Design a cover for the brush end of a small robot's drive motor, to keep fingers and loose screws off two live solder tags. The motor can is 22 mm in diameter; measured from its brush end, the tags stand out 3 mm, and two vent windows that must stay open begin 25.5 mm back along the can. Two 1.8 mm leads leave sideways, a flat rail runs 15 mm from the motor's axis, the winding runs some 40 K above the room, and the cover must come off by hand for repairs; we need 200 a year.

A plain round cup that pushes on needs no screws and comes off by hand. Acetal insulates, tolerates the warmth and turns cleanly from bar, which suits 200 a year better than a mould.

The cup reaches 22.5 mm along the can and stops 3 mm short of the vents. Gripping over that whole length would make it hard to push on. The mouth is therefore bored 22.2 mm, and only a ring at the can's end is 21.9 mm. That stretches the plastic by 0.1 / 22, or 0.45%.

The inside is 27 mm deep, which leaves 1.5 mm beyond the tags while the can's end lies 22.5 mm deep. In a plain bore nothing stops it there: pushed on 1.5 mm further, the cup's floor presses on the solder tags. From 22.5 mm deep down to the floor the bore therefore narrows to 19 mm, so that the can's end meets a shoulder. A 5 mm hole in the side, level with the tags, lets both leads out without a sharp bend. At 24.5 mm outside diameter the wall is at least 1.15 mm behind the mouth's chamfer, and the cap clears the rail by 2.75 mm. The closed end tapers to an 8 mm flat, with a rounded edge.

The part in build123d (millimetres):

```python
"""Motor cap. Open at z = 0."""

from build123d import *

CHAMFER = 0.3
MOTOR_D = 22.0
CAP_D = 24.5
CAP_L = 30.5
CAP_DOME = 2.8
CAP_DEPTH = 27.0
CAP_EDGE, CAP_FLAT_D = 2.0, 8.0
CAP_MOUTH, CAP_BORE, CAP_LAND = MOTOR_D + 0.2, MOTOR_D - 0.1, 19.0
CAP_STOP, CAP_STOP_D = 22.5, 19.0  # a shoulder for the can's end keeps the floor off the solder tags
CAP_LEAD_D, CAP_LEAD_Z = 5.0, 24.0
BOTTOM = (Align.CENTER, Align.CENTER, Align.MIN)

with BuildPart() as part:
    with BuildSketch(Plane.XZ) as section:
        Polygon((CAP_MOUTH / 2 + CHAMFER, 0), (CAP_D / 2, 0), (CAP_D / 2, CAP_L - CAP_DOME), (CAP_FLAT_D / 2, CAP_L), (0, CAP_L), (0, CAP_DEPTH), (CAP_STOP_D / 2, CAP_DEPTH),
                (CAP_STOP_D / 2, CAP_STOP), (CAP_BORE / 2, CAP_STOP), (CAP_BORE / 2, CAP_LAND), (CAP_MOUTH / 2, CAP_LAND - 1), (CAP_MOUTH / 2, CHAMFER), align=None)
        fillet(section.vertices().group_by(Axis.X)[-1].sort_by(Axis.Y)[-1], CAP_EDGE)
    revolve(axis=Axis.Z)
    with Locations(Plane((0, 0, CAP_LEAD_Z), z_dir=(0, 1, 0))):
        Cylinder(CAP_LEAD_D / 2, CAP_D, align=BOTTOM, mode=Mode.SUBTRACT)

result = part.part
```
